An encoder has to follow a crank that swings half a turn back and forth at 147°/s. You design the link between them, 40 a year.

Measure from the encoder's axis and from the front face of the plate that holds it. The encoder's shaft is 10 mm in diameter, 9 mm over its flat, and ends 20 mm in front of the plate. The crank offers the round head of a bolt, 18 mm in diameter, 70 mm off the axis, which reaches from 37 to 25 mm in front of the plate. The washer under that head must not be touched.

The two axes may be up to 1.5 mm out of line, and none of that may load the encoder's bearings. Lost motion should stay below 0.2°.

Two 12 mm proximity switches, 50 mm off the axis, end 20 mm in front of the plate. They should see steel pass 2 mm away. There is oil mist, but no load worth naming.

A slot that points at the axis drives the encoder without pushing on it. I mill mine to the bolt that it runs on: measure the head, over the knurl if it has one, and make the slot 0.15 mm wider, to within 0.05 mm. For an 18 mm head, which the model below shows, that is 18.15 mm wide and 22.15 mm long, so the head can shift 2 mm either way along the arm. The side play is 0.2 mm at most, which at 70 mm is 0.16° of lost motion.

One width for all arms won't do. A stock M12 socket head may measure 17.73 mm, which in an 18.2 mm slot gives 0.38° and misses the limit, and a knurled one up to 18.27 mm, which doesn't go in. So arm and bolt stay together, and a spare bolt must have a head 0.1 to 0.2 mm smaller than the slot.

The arm is 10 mm thick, from 32 to 22 mm in front of the plate. That clears the washer by 5 mm, takes in 7 mm of the bolt head, and passes the switches at 2 mm. The slot starts 59 mm from the axis, so the switches look at solid steel from 44 to 56 mm.

A 26 mm hub stands 20 mm long to reach the encoder's shaft and grips 8 mm of it. An M4 set screw bears on the flat there.

I cut the outline from 20 mm C45 plate by laser, mill it down round the hub, then ream the bore and tap it in a jig. The slot is milled to width, as a laser can't hold a tenth or two in plate this thick.

CAD program (FreeCAD, mm):

```python
"""Drag arm. The crank pin turns the encoder by it; the slot keeps any offset off the encoder's bearings.

z = 0 is the arm's face toward the crank, 32 mm in front of the plate; z runs toward the plate.
"""

import math
import FreeCAD as App
import Part
from FreeCAD import Vector

CAP_HEAD = {3: 5.5, 4: 7, 5: 8.5, 6: 10, 8: 13, 10: 16, 12: 18, 16: 24}  # ISO 4762
LEAD_IN = 0.5  # chamfer at the mouth of the bore
THROW = 70
EYE = 44
ENCODER_SHAFT = (10, 20, 9)
DRAG_ARM = (26, EYE, 10)
BOLT_HEAD = CAP_HEAD[12]  # nominal; for each arm, put in what its own bolt measures, 17.73 to 18.27
DRAG_SLOT = (4, BOLT_HEAD + 0.15)  # the width is milled to within 0.05
DRAG_HUB_L, DRAG_SCREW_Z = 20, 15.5

UP = Vector(0, 0, 1)
LEFT = Vector(-1, 0, 0)


def polar(centre, radius, degrees):
    return centre + Vector(radius * math.cos(math.radians(degrees)), radius * math.sin(math.radians(degrees)), 0)


def drilled(shape, d, depth, point, way=UP):
    return shape.cut(Part.makeCylinder(d / 2, depth, point, -way))


def seat(shape, d, depth, point):
    """A bored or reamed hole with its lead-in."""
    shape = drilled(shape, d, depth, point)
    return shape.cut(Part.makeCone(d / 2, d / 2 + LEAD_IN, LEAD_IN, point - UP * LEAD_IN))


def joined_arcs(left, left_radius, right, right_radius, lean):
    """Two arcs, open toward each other, and the lines between their ends."""
    a = polar(left, left_radius, lean)
    b = polar(left, left_radius, -lean)
    c = polar(right, right_radius, -lean)
    d = polar(right, right_radius, lean)
    return Part.Face(Part.Wire([
        Part.Arc(a, polar(left, left_radius, 180), b).toShape(),
        Part.LineSegment(b, c).toShape(),
        Part.Arc(c, polar(right, right_radius, 0), d).toShape(),
        Part.LineSegment(d, a).toShape(),
    ]))


def tapered_arm(hub, length, eye):
    """Two circles joined by their tangents."""
    lean = math.degrees(math.acos((hub - eye) / 2 / length))
    return joined_arcs(Vector(0, 0, 0), hub / 2, Vector(length, 0, 0), eye / 2, lean)


def slot(centre, separation, width):
    half = Vector(separation / 2, 0, 0)
    return joined_arcs(centre - half, width / 2, centre + half, width / 2, 90)


hub, eye, thickness = DRAG_ARM
arm = tapered_arm(hub, THROW, eye).extrude(UP * thickness)
arm = arm.cut(slot(Vector(THROW, 0, 0), *DRAG_SLOT).extrude(UP * thickness))
arm = arm.fuse(Part.makeCylinder(hub / 2, DRAG_HUB_L - thickness, Vector(0, 0, thickness))).removeSplitter()
arm = seat(arm, ENCODER_SHAFT[0], DRAG_HUB_L, Vector(0, 0, DRAG_HUB_L))
arm = drilled(arm, 4, hub / 2 - 3, Vector(-hub / 2, 0, DRAG_SCREW_Z), LEFT)  # M4

result = arm
Part.show(result)
```
